The cutting deck of a robotic mower rides up and down on two upright guides, of which 8,000 are needed a year. Each stands in two plastic sockets of 8.05 mm bore, both 7.5 mm deep, whose floors are 74 mm apart and 3.9 mm thick, with an M4 × 10 countersunk screw through each floor; between the sockets a plastic sleeve of 8.1 mm bore and 24 mm length slides through 35 mm. When the deck strikes a stone, the sleeve twists its guide with up to 7.5 Nm, and the housing around it is closed but may be damp.

The sockets fix the length at 74 mm and the diameter at 8 mm, so what remains is strength, surface and fixing.

The twist is worst with the sleeve at one end of its travel. Over the free 59 mm the rod then bends with 7.5 × 35 / 59 = 4.4 Nm. On 8 mm that is 4,400 / 50.3 = 88 MPa, well within 303 stainless steel, which also stays bright in damp air. Bright bar is smooth enough for the plastic sleeve as delivered, so only the ends are machined.

Each end is faced, given a 0.5 mm chamfer to enter its socket, and tapped M4. Of the 10 mm screw 6.1 mm reaches past the socket's floor, so 9 mm of thread in a 12 mm hole lets the head pull up tight before the screw runs out. The two ends are alike, and the rod can't go in the wrong way round.

The part in build123d (millimetres):

```python
"""Guide rod."""

import math
from build123d import *

ADD = Mode.ADD
CUT = Mode.SUBTRACT
ROD_D = 8
ROD_Z = (139.5, 213.5)


def outline(corners, grow=0):
    """A face from corners (x, y, radius), grown outward by so much."""
    area = sum(a[0] * b[1] - b[0] * a[1] for a, b in zip(corners, corners[1:] + corners[:1]))
    corners = corners if area > 0 else corners[::-1]
    spots, ends, edges = [Vector(c[0], c[1]) for c in corners], [], []
    for k, corner in enumerate(corners):
        come, go = (spots[k] - spots[k - 1]).normalized(), (spots[(k + 1) % len(spots)] - spots[k]).normalized()
        turn = math.atan2(come.cross(go).Z, come.dot(go))
        out = Vector(come.Y + go.Y, -come.X - go.X).normalized()
        tip = spots[k] + out * (grow / math.cos(turn / 2))
        radius = max(corner[2] + math.copysign(1, turn) * grow, 1) if len(corner) > 2 and corner[2] else 0
        reach = radius * abs(math.tan(turn / 2))
        ends.append((tip - come * reach, tip + go * reach, tip - out * math.copysign(radius / math.cos(turn / 2) - radius, turn)))
    for k, (start, end, middle) in enumerate(ends):
        edges.append(Edge.make_line(ends[k - 1][1], start))
        if (end - start).length > 1e-6:
            edges.append(Edge.make_three_point_arc(start, middle, end))
    return Face(Wire(edges))


def pins(spots, z0, z1, d, draft=0, mode=ADD, plane=Plane.XY):
    """Round pins or holes from z0 to z1: d across at z1, and wider at z0 by their draft."""
    height, taper = abs(z1 - z0), abs(z1 - z0) * math.tan(math.radians(draft))
    with Locations([plane.location * Pos(x, y, (z0 + z1) / 2) * Rot(0 if z1 > z0 else 180, 0, 0) for x, y in spots]):
        Cone(d / 2 + taper, d / 2, height, mode=mode) if draft else Cylinder(d / 2, height, mode=mode)


def turned(profile, mode=ADD):
    """Revolves a profile of (r, z) or (r, z, radius) about z."""
    revolve(Plane.XZ * outline(profile), Axis.Z, mode=mode)


CENTRE = [(0, 0)]
ROD_THREAD, ROD_DRILL = 9, 12

r, length = ROD_D / 2, ROD_Z[1] - ROD_Z[0]
with BuildPart() as rod:
    turned([(0, 0), (r - 0.5, 0), (r, 0.5), (r, length - 0.5), (r - 0.5, length), (0, length)])
    for end, way in ((0, 1), (length, -1)):
        pins(CENTRE, end, end + way * ROD_THREAD, 4, mode=CUT)
        pins(CENTRE, end, end + way * ROD_DRILL, 3.3, mode=CUT)

result = rod.part
```
